A 21 mm flexible conduit follows a robot's arm to its tool, and this part guides it past the forearm, a painted tube 71 mm in diameter. It is one half of a collar: the other half meets it at a 1 mm gap across the tube's axis and brings two 2.9 × 13 mm tapping screws, 42.5 mm to each side of the axis, whose tips reach 7 mm into this half. The conduit must slide and tilt as the wrist turns, its inner side must clear joint housings that stand 39 mm from the forearm's axis, the arm stops when a snag pulls with 100 N, the tube may not be drilled, and 100 a year are needed.

The clip has to grip the tube and yet leave the conduit loose, so it is a half collar with a separate eye. The eye is 28 mm wide, which gives the conduit 3.5 mm all round to slide and tilt. Its centre stands 68 mm from the tube's axis, so even a conduit lying on the inner side of the eye passes the joint housings with about 15 mm to spare.

I print it in PA12, which is tough and takes tapping screws well. The collar is 3.5 mm thick and 12 mm wide. The ears are 9 mm thick, with 2.3 mm holes right through, so the screws cut 7 mm of thread and close the 1 mm gap until the collar grips.

A 12 mm wide neck joins eye and collar. If a snag pulls with 100 N along the arm, 29 mm out from the collar, the neck sees 2.9 N·m on 288 mm³. That is 10 N/mm², well within what PA12 bears.

The model, in FreeCAD:

```python
"""Conduit clip. A half collar for the forearm; the one on -x carries the conduit's eye, the other takes the screws' heads."""

import FreeCAD as App
import Part
from FreeCAD import Vector

CONDUIT = 21
FORE_WAIST = 71
X = Vector(1, 0, 0)

CLIP_EYE = Vector(-68, -8, 0)
CLIP_W, CLIP_WALL, CLIP_SLIT, CLIP_EAR = 12, 3.5, 1, 5
CLIP_SCREWS = [Vector(CLIP_SLIT / 2 + CLIP_EAR, k * (FORE_WAIST / 2 + 7), 0) for k in (-1, 1)]
eye = True


def disc(r, at=Vector(0, 0, 0)):
    return Part.makeCylinder(r, CLIP_W, at - Vector(0, 0, CLIP_W / 2))


def block(length, width, at=Vector(0, 0, 0)):
    return Part.makeBox(length, width, CLIP_W, at - Vector(length / 2, width / 2, CLIP_W / 2))


side, ear = (-1, 9) if eye else (1, CLIP_EAR)
clip = disc(FORE_WAIST / 2 + CLIP_WALL).fuse(block(CLIP_SLIT + 2 * ear, FORE_WAIST + 22))
if eye:
    clip = clip.multiFuse([disc(CONDUIT / 2 + 3.5 + CLIP_WALL, CLIP_EYE), block(22, 12, CLIP_EYE * 0.63)])
    clip = clip.cut(disc(CONDUIT / 2 + 3.5, CLIP_EYE))
clip = clip.cut(disc(FORE_WAIST / 2))

# one half only, back from the slit
clip = clip.common(Part.makeBox(100, 200, 20, Vector(CLIP_SLIT / 2 if side > 0 else -CLIP_SLIT / 2 - 100, -100, -10)))

for p in CLIP_SCREWS:
    clip = clip.cut(Part.makeCylinder((2.3 if eye else 3.2) / 2, 16 + 1, p, -X))

result = clip.removeSplitter()
Part.show(result)
```
